Closing the gears of a micro servo, this cover also carries the servo on two 1.7 mm screws 23.4 mm apart. With x, y from the body's centre and z from the servo's floor, it sits at z 14.7 on a 19.6 × 8.4 mm case that has 0.8 mm holes at (-8.9, 3.3), (8.9, ±3.3) and (-0.9, -3.4); 1.0 mm screws reach z 17.0 at (-8.9, -3.3) and (-2.0, 3.3), and 0.8 mm pins end at (-2.77, -0.5, 19.7) and (1.3, 0, 22.5). It clears the motor's 2.4 mm pinion, whose shaft ends at (-6.33, 0, 17.75), and wheels of 5.64 mm to z 17.1 and 6.85 mm to 18.8 on those pins, stopping their gears at 17.4 and 21.3, and of 7.24 mm to 17.1 and 6.85 mm to 21.2 at (5.7, 0), where a 7.0 × 1.5 mm collar with 1.1 × 0.9 mm keyways at 155° and 205° sits from z 21.3 round a 3.9 mm shaft, loaded by 0.165 N m and 62 N sideways; 100,000 a year.

The widest wheel nearly fills the body: with 0.13 mm of clearance, the wall at its end is 0.33 mm. PA6 fills that, in a straight-pull mould parted at the underside of the ears.

The ears are 1.0 mm thick with 1.9 mm holes. An 8.0 mm tower covers the output, and a lobe beside it, with a 1.8 mm boss on top, encloses the longer pin's socket.

The collar presses into a 6.95 mm seat. Two tapered ribs enter its keyways and take the stop torque, 165 / 3.06 / 2 = 27 N each.

Four tight locations would fight each other. So two diamond pegs of 0.78 mm set the cover across, the long pin's 0.81 mm socket sets it along, and the other pegs are a loose 0.65 mm. The short pin's socket is a slot, 0.12 mm longer than it is wide. The case screws cut their threads in 0.8 mm pilots and bite over 2.3 mm.

CAD program (CadQuery, mm):

```python
"""Top cover."""

import math
import cadquery as cq

LENGTH, WIDTH, HEIGHT = 19.6, 8.4, 23.7
DECK_Z = 14.7
ROOF_Z = 19.7
CORNER_R, EDGE_R = 0.4, 0.2
DRAFT = 0.5
WALL, ROOF_T = 0.8, 0.6
ROOM_R = 2.6  # inside corners, which leave columns for pegs and screws
DIMPLE_D, DIMPLE_DEEP, PIP_D, PIP_H = 1.4, 0.15, 0.4, 0.1  # gate mark in the roof
LEAD_IN, FUNNEL = 0.1, 0.3
PLAY = 0.1  # the ring's on the output shaft; it also adds to the key ribs' length into the wall
SLOPE_X, SLOPE_Z = -6.5, 17.7
EAR_SPAN, EAR_T, EAR_PITCH, EAR_HOLE = 27.4, 1.0, 23.4, 1.9
TOWER_D, TOWER_Z, RING_D, SMALL_R = 8.0, 23.3, 5.1, 0.15
LOBE_R, LOBE_Z = 2.3, 22.2
BOSS_D, BOSS_B_Z, BOSS_C_Z = 1.8, 20.4, 23.0
ROOF_DIMPLE_X = -5.3
GEAR_ROOM = 0.13  # beyond the tips of the teeth
LOBE_WALL = 0.7
SADDLE_R = 1.0  # half boss that keeps gear 1 down
SOCKET_SLOT = 0.12  # the short pin's; it lies along the line of centres, where gear 1's two meshes push against each other with under 1 N
CORNER_X, RIM_Y = 8.9, 3.3
CORNER_PEGS = [(-CORNER_X, RIM_Y), (CORNER_X, RIM_Y), (CORNER_X, -RIM_Y)]
SIDE_PEG = (-0.9, -3.4)
PEG_D = 0.65
PEG_L = 0.9
DIAMOND_PEGS, DIAMOND_D, DIAMOND_SPAN = CORNER_PEGS[::2], 0.78, 1.1  # these two set the top cover across, and the long pin sets it along
CORNER_SCREW, SIDE_SCREW = (-CORNER_X, -RIM_Y), (-2.0, RIM_Y)
SCREWS = [CORNER_SCREW, SIDE_SCREW]
SCREW_L = 16
NOTCH_DEEP = 1.0
PILOT_HOLE = 0.8
COLUMN_D = 2.1
FINE, COARSE = 0.2, 0.25  # modules
WHEEL_1, WHEEL_3 = (dict(module=FINE, teeth=teeth, shift=-0.55, addendum=1.15) for teeth in (27, 35))
WHEEL_4 = OUTPUT_WHEEL = dict(module=COARSE, teeth=26, shift=-0.45, addendum=1.15)
THIN_FACE, WIDE_FACE, OUTPUT_FACE = 0.8, 1.2, 2.0
B_TO_C = 4.1
C_TO_D = 4.4
B_ASIDE = 0.5
B_ANGLE = math.asin(B_ASIDE / B_TO_C)
D = (5.7, 0)
C = (D[0] - C_TO_D, 0)
B = (C[0] - B_TO_C * math.cos(B_ANGLE), -B_ASIDE)
END_PLAY, TOP_PLAY = 0.05, 0.1  # under each gear, and over the last one of a line
WHEEL_1_Z = 16.3
HUB_1_Z = 17.3
WHEEL_3_Z = 16.3
WHEEL_4_Z = 17.6
OUTPUT_Z = 19.2
OUTPUT_TOP = OUTPUT_Z + OUTPUT_FACE
PIN_D, PIN_B_L, PIN_B_Z, PIN_C_L, PIN_C_Z = 0.8, 6, 13.7, 10, 12.5
PIN_PLAY = 0.01
PIN_HEADROOM = 0.15
SPLINE_D = 3.9
JOURNAL_D = SPLINE_D
COLLAR_D, COLLAR_T, COLLAR_Z, COLLAR_GRIP = 7.0, 1.5, OUTPUT_TOP + TOP_PLAY, 0.05
KEY_ANGLES, KEY_W, KEY_DEEP, KEY_PLAY = (155, 205), 1.1, 0.9, 0.04
LEAN = math.tan(math.radians(DRAFT))


def level(z):
    return cq.Workplane("XY", origin=(0, 0, z))


def discs(z, places, d):
    """A sketch of equal circles at height z."""
    return level(z).pushPoints(places).circle(d / 2)


def rounded_block(z, length, width, r, high):
    """A drafted block with rounded corners, standing on height z."""
    outline = cq.Sketch().rect(length, width).vertices().fillet(r)
    return level(z).placeSketch(outline).extrude(high, taper=DRAFT)


def across(points):
    """A prism through the whole width, from an outline in x and z."""
    return cq.Workplane("XZ", origin=(0, WIDTH, 0)).polyline(points).close().extrude(2 * WIDTH)


def drafted(at, d, small_z, large_z):
    """A round post or pocket with draft, d across at small_z and wider toward large_z."""
    high = abs(large_z - small_z)
    radii = (d / 2, d / 2 + high * LEAN) if large_z > small_z else (d / 2 + high * LEAN, d / 2)
    return cq.Solid.makeCone(*radii, high, cq.Vector(*at, min(small_z, large_z)))


def funnel(at, d, z, wider, deep):
    """The lead-in of a bore of diameter d whose mouth looks down at z."""
    return cq.Solid.makeCone(d / 2 + wider, d / 2, deep, cq.Vector(*at, z))


def tip_d(gear):
    return gear["module"] * (gear["teeth"] + 2 * (gear["shift"] + gear["addendum"]))


def pear(z, small_r, large_r):
    """A circle on line C and one on line D, joined by their tangents."""
    slant = math.asin((large_r - small_r) / C_TO_D)
    (cx, cy), (dx, dy) = [(at[0] - r * math.sin(slant), r * math.cos(slant)) for at, r in ((C, small_r), (D, large_r))]
    return (
        level(z)
        .moveTo(cx, cy)
        .threePointArc((C[0] - small_r, 0), (cx, -cy))
        .lineTo(dx, -dy)
        .threePointArc((D[0] + large_r, 0), (dx, dy))
        .close()
    )


def dimple(x, z):
    """A shallow dish with a pip in its middle, in a face at z that looks up."""
    floor, pip = z - DIMPLE_DEEP, z - (DIMPLE_DEEP - PIP_H)
    return (
        cq.Workplane("XZ")
        .polyline([(x, z), (x, pip), (x + PIP_D / 3, pip), (x + PIP_D / 2, floor), (x + DIMPLE_D / 4, floor), (x + DIMPLE_D / 2, z)])
        .close()
        .revolve(360, (x, 0), (x, 1))
    )


def peg(d=PEG_D):
    """A locating peg with a lead-in, pointing down from z = 0."""
    return cq.Workplane("XY").circle(d / 2).extrude(-PEG_L).faces("<Z").edges().chamfer(SMALL_R)


def diamond_peg():
    """A close peg, pointing down, that bears only toward +y and -y."""
    diamond = (
        cq.Workplane("XY")
        .polyline([(PEG_D / 2, 0), (0, DIAMOND_SPAN / 2), (-PEG_D / 2, 0), (0, -DIAMOND_SPAN / 2)])
        .close()
        .extrude(-PEG_L)
    )
    return peg(DIAMOND_D).intersect(diamond)


def key_rib():
    """A rib on the +x side of the collar's seat, from the collar's underside up; its lower end tapers to find the keyway."""
    half = (KEY_W - KEY_PLAY) / 2
    side = [(half - FUNNEL, LEAD_IN), (half, LEAD_IN + FUNNEL), (half, COLLAR_T)]
    return (
        cq.Workplane("YZ", origin=(COLLAR_D / 2 - KEY_DEEP + KEY_PLAY, 0, 0))
        .polyline([*side, *[(-y, z) for y, z in side[::-1]]])
        .close()
        .extrude(KEY_DEEP + PLAY)
    )


def top_cover_skin():
    skin = rounded_block(DECK_Z, LENGTH, WIDTH, CORNER_R, ROOF_Z - DECK_Z)
    # slope over the motor
    skin = skin.cut(across([(SLOPE_X, ROOF_Z), (-LENGTH / 2, ROOF_Z), (-LENGTH / 2, SLOPE_Z)]))
    skin = (
        skin.edges()
        .filter(lambda e: e.BoundingBox().zmin > SLOPE_Z - 0.1 and abs(e.Center().x - SLOPE_X) > 0.01)
        .fillet(EDGE_R)
    )
    # mounting ears
    ears = level(DECK_Z).slot2D(EAR_SPAN, WIDTH).extrude(EAR_T, taper=DRAFT)
    skin = skin.union(ears.faces(">Z").edges().fillet(SMALL_R))
    # tower with its ring, lobe and the bosses over the pins
    foot = ROOF_Z - 2 * EDGE_R
    for outline, top in ((pear(foot, LOBE_R, TOWER_D / 2 - 0.05), LOBE_Z), (discs(foot, [D], TOWER_D), TOWER_Z), (discs(foot, [D], RING_D), HEIGHT),
                         (discs(foot, [B], BOSS_D), BOSS_B_Z), (discs(foot, [C], BOSS_D), BOSS_C_Z)):
        skin = skin.union(outline.extrude(top - foot, taper=DRAFT).faces(">Z").edges().fillet(EDGE_R))
    skin = skin.cut(dimple(ROOF_DIMPLE_X, ROOF_Z))
    # the ring's bore, with a rounded mouth
    skin = skin.cut(discs(COLLAR_Z + COLLAR_T, [D], JOURNAL_D + PLAY).extrude(HEIGHT - COLLAR_Z - COLLAR_T))
    return skin.faces(">Z").edges(cq.selectors.RadiusNthSelector(0)).fillet(SMALL_R)


ceiling = ROOF_Z - ROOF_T
seat_d = COLLAR_D - COLLAR_GRIP
cover = top_cover_skin()

# gear room, its ceiling following the slope
room = rounded_block(DECK_Z, LENGTH - 2 * WALL, WIDTH - 2 * WALL, ROOM_R, ceiling - DECK_Z)
room = room.cut(across([(SLOPE_X + WALL / 2, ceiling), (-LENGTH / 2, ceiling), (-LENGTH / 2, SLOPE_Z - WALL)]))
for at in (SIDE_SCREW, SIDE_PEG):
    room = room.cut(drafted(at, COLUMN_D, DECK_Z, ceiling))
saddle = (
    cq.Workplane("XY", origin=(*B, HUB_1_Z + TOP_PLAY))
    .moveTo(0, SADDLE_R)
    .threePointArc((-SADDLE_R, 0), (0, -SADDLE_R))
    .close()
    .extrude(ceiling - HUB_1_Z - TOP_PLAY)
)
cover = cover.cut(room.cut(saddle))

# reliefs for the wheels
for at, wheel, top in ((B, WHEEL_1, WHEEL_1_Z + THIN_FACE + TOP_PLAY + GEAR_ROOM), (C, WHEEL_4, WHEEL_4_Z + WIDE_FACE + TOP_PLAY + GEAR_ROOM),
                       (D, WHEEL_3, WHEEL_3_Z + THIN_FACE + END_PLAY + TOP_PLAY + GEAR_ROOM), (D, OUTPUT_WHEEL, COLLAR_Z)):
    cover = cover.cut(drafted(at, tip_d(wheel) + 2 * GEAR_ROOM, top, DECK_Z))
cover = cover.cut(pear(ceiling, LOBE_R - LOBE_WALL, TOWER_D / 2 - LOBE_WALL).extrude(COLLAR_Z - ceiling, taper=DRAFT))

# the collar's seat and the ribs that key it
seat = discs(COLLAR_Z, [D], seat_d).extrude(COLLAR_T)
seat = seat.union(cq.Workplane(obj=funnel(D, seat_d, COLLAR_Z, COLLAR_GRIP, FUNNEL)))
for angle in KEY_ANGLES:
    seat = seat.cut(key_rib().rotate((0, 0, 0), (0, 0, 1), angle).translate((*D, COLLAR_Z)))
cover = cover.cut(seat)
cover = cover.cut(discs(DECK_Z, [(-EAR_PITCH / 2, 0), (EAR_PITCH / 2, 0)], EAR_HOLE).extrude(EAR_T))

# pin sockets, screw pilots and pegs
socket_d = PIN_D + PIN_PLAY
cover = cover.cut(level(DECK_Z).pushPoints([B]).slot2D(SOCKET_SLOT + socket_d, socket_d).extrude(PIN_B_Z + PIN_B_L + PIN_HEADROOM - DECK_Z))
cover = cover.cut(discs(DECK_Z, [C], socket_d).extrude(PIN_C_Z + PIN_C_L + PIN_HEADROOM - DECK_Z))
for at, mouth in ((B, HUB_1_Z + TOP_PLAY), (C, COLLAR_Z)):
    cover = cover.cut(funnel(at, PIN_D, mouth, SMALL_R, SMALL_R))
cover = cover.cut(discs(DECK_Z, SCREWS, PILOT_HOLE).extrude(NOTCH_DEEP + SCREW_L + 0.5 - DECK_Z))
for at in (*CORNER_PEGS, SIDE_PEG):
    pin = diamond_peg() if at in DIAMOND_PEGS else peg()
    cover = cover.union(pin.translate((*at, DECK_Z)))

result = cover
```
